- The left wall of a toy forklift's body and cab. It ties the cross plates together and shows the driver. Yellow outside.
- Datum: on the floor, 1 mm behind the front axle; x forward, z up, in mm.
- Tabs of 2.5 mm plates that come through it: 24 long, level, at (−44.5, 9.25) and (−48, 56.25); 9.5 long, level, at (−93, 56.25); 9.5 long, upright, at (−106.25, 68.5) and (11.25, 68.5); 16 long, leaning 5 degrees forward, at (−63.3, 116).
- Roof: 2.5 thick, underside at z = 143.5, from x = −66.5 to −17, with a slot 24.3 × 2.8 centred at x = −42. The wall must hold it down.
- Tail plate: 2.5 thick, lies across the wall's rear edge, with its front face from (−105.2, 33.5) up to (−109.5, 54). Rear deck: 2.5 thick, between the walls, with its top face rising 15 degrees from (−108.1, 83.9) to (−67.6, 94.8).
- Wheels turn right beside the inner face, with hubs that stick out past it: 41 diameter at (1, 20.5) and 31 at (−85, 15.5).
- The driver sits between x = −52 and −5, up to z = 136.
- Built by a child without tools or glue.
- 30,000 a year.

Six tabs and a roof have to meet one flat wall, so I laser cut it from 2.5 mm MDF. The yellow is printed on one face of the sheet before cutting. A left wall must therefore be cut as the mirror image of a right one, or its bare face would show.

Each slot is 0.3 mm longer and wider than its tab, for the cut and the board's varying thickness. At the top a 24 mm tab passes through the roof and stands 5 mm above it. A notch at each end takes an elastic band that holds the roof down.

The lower edge steps over both wheels with at least 2.5 mm of air and comes down to z = 3.5 between them. That leaves 4.35 mm of board under the lowest slot. The cab opening leaves an 8 mm bar below the roof. In the rear pillar about 4 mm of board remains behind the leaning slot and 6.5 mm in front.

The part in CadQuery (millimetres):

```python
"""Left side panel, seen from outside with its yellow face up.

It is drawn with the brief's x and mirrored at the end. In the result x runs rearward, so what the brief puts at x lies at -x;
y is the brief's z, and z runs outward from the inner face.
"""

import cadquery as cq
from math import cos, radians, sin, tan

T = 2.5
PLAY = 0.3  # of a tab in its slot: 0.1 for the cut and 0.2 for the board's thickness (EN 622-1)
LEAD = 0.4  # how far the cut of a notch runs out past the end of the tab
RING_TAB = 9.5
BAND_CORD = 1.5
BAND_TAB, BAND_NOTCH, BAND_TAB_OUT = 24, 1.6, 5
BAND_SEAT = 0.3  # the notch leaves 1.05 above the board, and so squeezes even the thinnest band by 0.3
BAND_RAMP = 30  # the notch's lead-in: its mouth is as wide as the cord, so that the band draws itself in and wedges on the board
FLOOR_Z, DECK_Z, ROOF_Z = 8, 55, 143.5
REAR_X = -112
FLOOR_TAB_X, DECK_TAB_X, DECK_RING_X, ROOF_TAB_X = -44.5, -48, -93, -42
ROOF_X = (-66.5, -17)
SIDE_RING_Z = 68.5
REAR_PLATE_X = -107.5
REAR_PLATE_TOP = 81.5
BULKHEAD_X = 10
ARCH_Z = 33.5
TAIL, TAIL_LENGTH = ((-100.4, 11), 102), 44  # slanted plates: a point of the face, and the angle
TAIL_STEP = 23
REAR_DECK = ((REAR_PLATE_X, REAR_PLATE_TOP), 15)
SCREEN = ((-64.3, 90), 85)
SCREEN_TAB, SCREEN_TAB_WIDTH = 26, 16
SIDE_FRONT = [(-9, ROOF_Z + T, 12.5), (5.5, 119.5, 120), (22.7, 74, 45), (22.7, 44, 21), (-8, 44, 2), (-20.7, 33.2, 3),
              (-27.3, 3.5, 2), (-62.2, 3.5, 2), (-71.5, ARCH_Z, 6)]
CAB_WINDOW = [(-53.7, 135.5, 1), (-15.8, 135.5, 1.5), (-8.4, 122), (-10.4, 118.6, 4.5), (-2.3, 101.3, 5), (0.8, 101),
              (5.4, 87), (-6.7, 78.5, 20), (-9.6, 65.2, 1), (-27.2, 65.2, 1), (-36.6, 96, 13), (-56.9, 96, 2)]


def on(slant, u, v=0):
    """The point u along a slanted plate and v above its face."""
    (x, z), angle = slant
    c, s = cos(radians(angle)), sin(radians(angle))
    return x + u * c - v * s, z + u * s + v * c


def plate(corners):
    """A plate of the board's thickness; a corner's third number is its radius."""
    body = cq.Workplane("XY").polyline([corner[:2] for corner in corners]).close().extrude(T)
    for u, v, *radius in corners:
        if radius:
            body = body.edges(cq.selectors.NearestToPointSelector((u, v, T / 2))).fillet(radius[0])
    return body


def band_notches(length):
    """A wedge with a round bottom in each end of a tab; the band's middle lies on v = 0."""
    r, mouth = BAND_CORD / 2, length / 2 + LEAD
    point = length / 2 - BAND_NOTCH + r - r / tan(radians(BAND_RAMP / 2))
    notch = plate([(point, -r, r), (mouth, -r), (mouth, (mouth - point) * tan(radians(BAND_RAMP)) - r)])
    return notch.mirror("YZ", union=True)


def band_tab(length=BAND_TAB):
    """A tab, notched at both ends for an elastic band."""
    u, top = length / 2, T + BAND_TAB_OUT
    tab = plate([(-u, 0), (u, 0), (u, top, 2.5), (-u, top, 2.5)])
    return tab.cut(band_notches(length).translate((0, T + BAND_SEAT, 0)))


def make_side_panel():
    rear_edge = [(*on(TAIL, TAIL_STEP), 2), on(TAIL, TAIL_LENGTH + 0.5), (REAR_X, on(TAIL, TAIL_LENGTH + 0.5)[1]),
                 (*on(REAR_DECK, -4, T), 4.5), (*on(REAR_DECK, 38.5, T), 4.5), (ROOF_X[0], ROOF_Z, 1),
                 (ROOF_X[1] + PLAY, ROOF_Z), (ROOF_X[1] + PLAY, ROOF_Z + T)]
    screen_slot = (
        cq.Workplane("XY", origin=(*on(SCREEN, SCREEN_TAB, T / 2), 0))
        .transformed(rotate=(0, 0, SCREEN[1]))
        .rect(SCREEN_TAB_WIDTH + PLAY, T + PLAY)
        .extrude(T)
    )
    deck_and_floor_slots = (
        cq.Workplane("XY")
        .pushPoints([(FLOOR_TAB_X, FLOOR_Z + T / 2), (DECK_TAB_X, DECK_Z + T / 2)])
        .rect(BAND_TAB + PLAY, T + PLAY)
        .extrude(T)
    )
    deck_ring_slot = (
        cq.Workplane("XY")
        .center(DECK_RING_X, DECK_Z + T / 2)
        .rect(RING_TAB + PLAY, T + PLAY)
        .extrude(T)
    )
    side_ring_slots = (
        cq.Workplane("XY")
        .pushPoints([(x + T / 2, SIDE_RING_Z) for x in (REAR_PLATE_X, BULKHEAD_X)])
        .rect(T + PLAY, RING_TAB + PLAY)
        .extrude(T)
    )
    return (
        plate(rear_edge + SIDE_FRONT)
        .cut(plate(CAB_WINDOW))
        .union(band_tab().translate((ROOF_TAB_X, ROOF_Z, 0)))
        .cut(deck_and_floor_slots)
        .cut(deck_ring_slot)
        .cut(side_ring_slots)
        .cut(screen_slot)
    )


result = make_side_panel().mirror("YZ")
```
